- Anchors the screws of a guide rail inside a base of extruded aluminium 6063-T6.
- The rail is 160 mm long, with six M3 screws on its centre line at 25 mm pitch, the first 19 mm from one end.
- It lies in a slot under the rail, entered from the base's end: 6.5 mm wide and 3.7 mm high inside, with a 3.4 mm mouth. The lips are 1.5 mm thick with edges rounded 0.4 mm, and the screws reach 4.5 mm below the rail.
- Each screw pulls with about 2 kN when tightened, and the lips must not yield.
- Quantity: 1,000 a year.

Six loose nuts would each press on a few millimetres of soft lip, and would have to be lined up with the rail's holes. One bar, as long as the rail, spreads the pull and keeps the pitch by itself.

It is 6 × 3 mm bright flat steel, which slides freely in the 6.5 mm slot. After the rounded edges, about 0.5 mm of flat bears on each lip. Over 25 mm per screw that is 25 mm², so 2 kN would give 80 MPa if it spread evenly. But a bar only 3 mm thick bends, and most of the pull lands on about 9 mm of the lips at each screw (the 3 mm thread, and 3 mm to either side). That is 9 mm², or about 220 MPa, and 6063-T6 can yield from about 170 MPa. Metal backed by the rail and the lip around it bears somewhat more, but this sum doesn't show that the lips hold. Before the batch is made, tighten a bar fully in an offcut of the base and look for dents under the screws. If there are any, bar and slot must both become 1 mm wider, which doubles the flat on each lip.

The 3 mm thickness gives six turns of M3 thread, and the screws end flush with its underside. Since the section is stock, the bar is only sawn to 160 mm, then drilled and tapped in a jig.

CAD program (build123d, mm):

```python
"""Nut bar."""

from build123d import *

TIP_R = 0.4  # rounding of the bar's long edges
M3 = 3
RAIL_L = 160
RAIL_X = 2
RAIL_PITCH, RAIL_HOLES, RAIL_FIRST = 25, 6, 19
NUT_BAR_W, NUT_BAR_T = 6, 3  # spreads the pull of the rail screws along the slot's lips
RAIL_SCREWS = [RAIL_X + RAIL_FIRST + k * RAIL_PITCH for k in range(RAIL_HOLES)]

with BuildPart() as bar:
    with BuildSketch(Plane.YZ):
        RectangleRounded(NUT_BAR_W, NUT_BAR_T, TIP_R)
    extrude(amount=RAIL_L)
    with Locations(*[(x - RAIL_X, 0) for x in RAIL_SCREWS]):
        Hole(M3 / 2)

result = bar.part
```
